In a 10:1 planetary gearbox, a motor-driven hub has to turn three 48-tooth planets (module 0.6, 20°, shift -0.4) whose centres lie 18 mm from the axis; this part connects them. The hub has a socket of 12 involute teeth of the same module, shift +0.4, with roots on 8.6 mm. Measured from the closed end of that socket, its teeth run to 12.3 mm, the planets stand from 22.8 to 40 mm, and a 12 mm blind bore in the planet carrier ends at 42.2 mm. The torque is 5 N m lasting and 15 N m at peak, at up to 6,000 rpm. The planets must share the load evenly, and the part must not go in the wrong way round. 3,000 are needed a year.

Three planets share a load evenly when the gear between them is free to find its own middle. So this is a toothed rod without a bearing, with the same 12 teeth for socket and planets, hobbed from end to end in one pass. The +0.4 shift avoids undercut, which needs about 0.3 at 12 teeth.

The root is only 6.18 mm across, and 15 N m twists it with 324 MPa; hence 16MnCr5, case-hardened, with honed flanks. Along the planets, 5 N m also winds the rod up by about 0.014 mm at the pitch circle, which would crowd the load onto the end of the mesh nearer the socket. So honing takes 0.015 mm off the flanks at that end, fading out toward the other; the model doesn't show it. The rod is 41.2 mm long and has 1 mm of play between its two stops. Each end has a 4 mm pip, 1 mm long, which is ground to set the length. One end is turned down to 8.4 mm over its teeth and enters the socket; the other measures 8.76 mm and can't.

The model, in CadQuery:

```python
"""Sun gear. Toothed from end to end: it floats in the hub's spline, and finds its middle between the planets.

z = 0 is the rod's end in the socket, 0.5 mm from the socket's closed end when the play is shared equally.
"""

from math import acos, cos, degrees, hypot, pi, radians, sin, tan
import cadquery as cq

LEAD_IN = 0.5
MOTOR_SHAFT_LEN = 40
PLATE_T = 26
MODULE, PRESSURE_ANGLE, SHIFT, SUN_TOPPING = 0.6, 20, 0.4, 0.06
SUN_TEETH = 12
THINNING = 0.008
REAR_TAPER = (25, 47, 15, 11.5)
SPACER_T = 3.5
SPACER_Z = 15
DISC_T = 1.6
SPLINE_D = 8.4
SPLINE_LEN = 13.5
PIP_D = 4
PIP_LEN = 1
SUN_PLAY = 0.5
SUN_RELIEF = 1.7
REAR_CHEEK = 5.5
WINDOW = 18.2
SPACER_X = PLATE_T + SPACER_Z
SOCKET_FLOOR_X = MOTOR_SHAFT_LEN + 0.8
SPLINE_X = SOCKET_FLOOR_X + 0.3 + DISC_T
SUN_X = SPLINE_X + SUN_PLAY
CARRIER_X = SPACER_X + SPACER_T + REAR_TAPER[2]
WINDOW_X = CARRIER_X + REAR_CHEEK
SUN_LEN = WINDOW_X + WINDOW + SUN_RELIEF - SUN_PLAY - SUN_X
SUN_D = MODULE * (SUN_TEETH + 2 + 2 * SHIFT) - 2 * SUN_TOPPING


def polar(radius, angle):
    return radius * cos(radians(angle)), radius * sin(radians(angle))


SUN_OUTSIDE = [  # only the turned-down end enters the hub, so the sun can't go in the wrong way round
    (PIP_D, 0, 0.3), (PIP_D, PIP_LEN), (SPLINE_D, PIP_LEN, LEAD_IN), (SPLINE_D, SPLINE_LEN), (SUN_D, SPLINE_LEN + 1),
    (SUN_D, SUN_LEN - PIP_LEN, LEAD_IN), (PIP_D, SUN_LEN - PIP_LEN), (PIP_D, SUN_LEN, 0.3)]


def chamfered(profile):
    """The profile's points with its chamfers worked in. At an end, a negative chamfer opens a bore's mouth."""
    points = []
    for k, (d, z, *rest) in enumerate(profile):
        if not rest:
            points.append((d, z))
            continue
        for j in (k - 1, k + 1):
            if 0 <= j < len(profile):
                dd, dz = profile[j][0] - d, profile[j][1] - z
                share = abs(rest[0]) / hypot(dd / 2, dz)
                points.append((d + dd * share, z + dz * share))
            else:
                points.append((d - 2 * rest[0], z))
    return points


def half_section(profile, closed_at=0):
    """The area between a turned profile and the diameter closed_at."""
    points = chamfered(profile)
    points += [(closed_at, z) for d, z in (points[-1], points[0]) if d != closed_at]
    return cq.Workplane("XZ").polyline([(d / 2, z) for d, z in points]).close()


def flank(teeth, shift, backlash, low, high):
    """(radius, half the tooth's angle) at four heights of an involute flank."""
    base = MODULE * teeth / 2 * cos(radians(PRESSURE_ANGLE))
    involute = lambda angle: tan(angle) - angle
    half = (pi / 2 + 2 * shift * tan(radians(PRESSURE_ANGLE)) - backlash / MODULE) / teeth + involute(radians(PRESSURE_ANGLE))
    low = max(low, base)
    return [(r, degrees(half - involute(acos(base / r)))) for r in (low + (high - low) * share for share in (0, 0.2, 0.55, 1))]


def gear_outline(teeth, shift, backlash, low, high, start=0):
    """A toothed disc between the radii low and high, with a tooth on the angle start."""
    points, step = flank(teeth, shift, backlash, low, high), 360 / teeth
    root = points[0][1]
    outline = cq.Workplane("XY").moveTo(*polar(low, start - root))
    for centre in (start + k * step for k in range(teeth)):
        rising = [polar(r, centre - half) for r, half in points]
        falling = [polar(r, centre + half) for r, half in reversed(points)]
        if points[0][0] > low:
            outline = outline.lineTo(*rising[0])
        outline = (
            outline.spline(rising[1:], includeCurrent=True)
            .threePointArc(polar(high, centre), falling[0])
            .spline(falling[1:], includeCurrent=True)
        )
        if points[0][0] > low:
            outline = outline.lineTo(*polar(low, centre + root))
        outline = outline.threePointArc(polar(low, centre + step / 2), polar(low, centre + step - root))
    return outline.close()


def wheel_outline(teeth, shift):
    # The flanks are honed after hardening; their lead relief, 0.015 at the socket's end of the planets' mesh, is too fine to draw
    pitch = MODULE * teeth / 2
    return gear_outline(teeth, shift, THINNING, pitch + MODULE * (shift - 1.25), pitch + MODULE * (shift + 1) + 0.05)


teeth = wheel_outline(SUN_TEETH, SHIFT).extrude(SUN_LEN)
sun = half_section(SUN_OUTSIDE).revolve(360, (0, 0, 0), (0, 1, 0)).intersect(teeth)

result = sun
```
